Two pairs of lifting arms carry a therapy table. In each pair, one cross piece must make the left and right arms turn together, so that the table stays level when a patient sits on its edge.

Requirements:
- It joins two parallel crank plates, each 15 mm thick, whose inner faces lie 192.5 mm either side of the machine's centre plane.
- A 135 kg patient on the table's edge twists it with up to 300 N m.
- Under that twist, one arm may sag no more than 5 mm against the other, measured 310 mm from the pivot.
- One pair also carries a mains lead, so an M4 earth connection is needed 90 mm from the centre plane.
- Indoor use; 300 pieces a year.

Twist governs here, so the section must be closed. I take 40 × 40 mm square tube with a 4 mm wall, sawn square to 385 mm to fit between the crank plates. At 300 N m the shear stress is 300,000 / (2 × 36² × 4) = 29 MPa. The twist is about 0.45°, which is 2.4 mm at the arm's end. The same section slit open along its length would twist about 60 times as much.

S235 is enough at this stress, and the flat ends weld all round to the plates. One M4 hole is tapped through the wall, 90 mm from the middle, for the earth screw. Only one of the two pairs needs it, but both tubes get it, so there is a single piece to stock.

CAD program (FreeCAD, mm):

```python
"""Torque tube."""

import FreeCAD as App
import Part
from FreeCAD import Vector

WALL = 4  # of the frame tubes
BOND_X = 90  # the earth screws that bond one frame to the next
LINK_X = 200
CRANK_T = 15
SQUARE = 40
Y = Vector(0, 1, 0)
Z = Vector(0, 0, 1)


def rounded_bar(w, h, r, start, end):
    """Solid bar along x, its long edges rounded."""
    bar = Part.makeBox(end - start, w, h, Vector(start, -w / 2, -h / 2))
    return bar.makeFillet(r, [e for e in bar.Edges if e.BoundBox.XLength > 1])


def box_tube(w, h, start, end, wall=WALL):
    """Rectangular tube along x, w wide along y and h high."""
    outside = rounded_bar(w, h, wall + 2, start, end)
    inside = rounded_bar(w - 2 * wall, h - 2 * wall, 2, start, end)
    return outside.cut(inside)


def drill(shape, d, depth, points, into=-Z):
    """Holes in the shape, from these points on its face."""
    for point in points:
        shape = shape.cut(Part.makeCylinder(d / 2, depth, Vector(*point), into))
    return shape


tube = box_tube(SQUARE, SQUARE, CRANK_T / 2 - LINK_X, LINK_X - CRANK_T / 2)
tube = drill(tube, 4, WALL, [(BOND_X, -SQUARE / 2, 0)], Y)  # earth screw, M4

result = tube
Part.show(result)
```
